- Ties the lower edge of a sheet-metal cabinet's door side to the steel deck it stands on.
- Datum: the deck's top and the inner face of the 2 mm wall; lengths from the middle of the part.
- The deck has three M8 threads, 24 mm in from the wall, at -300, 0 and +300 mm.
- A door frame behind the wall comes down to 43.5 mm above the deck.
- The screws go in from above, through the door or the rear opening, after the cabinet has been lowered into place.
- A person leaning on the cabinet's top with 300 N lifts this edge with about 700 N.
- The wall may sit a millimetre out after welding.
- 200 a year; dry, inside the cabinet.

A right-angled joint between wall and deck is what an angle bar gives as bought, so I saw 700 mm of 40 × 40 × 4 mm S235 angle and drill three holes. Bending a strip would add a step and gain nothing.

One leg stands against the wall and is welded to it. At 40 mm high it stays 3.5 mm below the door frame. The other leg lies on the deck, with its holes 24 mm from the wall, which leaves room for a driver beside the upright leg and 10 mm of metal outside each hole.

The holes are 11 mm for M8 screws, so they forgive a wall that welding has moved by a millimetre.

The lift of 700 N bends the flat leg over 24 mm. If 60 mm of length works at each screw, the stress is 700 × 24 / (180 × 4² / 6) = 35 MPa.

The model, in CadQuery:

```python
"""Near cleat."""

import cadquery as cq

SLACK_HOLE = 11
CLEAT_L = 700
CLEAT_W = 40
CLEAT_T = 4
CLEAT_PITCH = 300
CLEAT_HOLE = 24

result = (
    cq.Workplane("YZ", origin=(-CLEAT_L / 2, 0, 0))
    .polyline(
        [
            (0, 0),
            (CLEAT_W, 0),
            (CLEAT_W, CLEAT_T),
            (CLEAT_T, CLEAT_T),
            (CLEAT_T, CLEAT_W),
            (0, CLEAT_W),
        ]
    )
    .close()
    .extrude(CLEAT_L)
)

holes = (
    cq.Workplane("XY")
    .pushPoints([(k * CLEAT_PITCH, CLEAT_HOLE) for k in (-1, 0, 1)])
    .circle(SLACK_HOLE / 2)
    .extrude(CLEAT_T)
)

result = result.cut(holes)
```
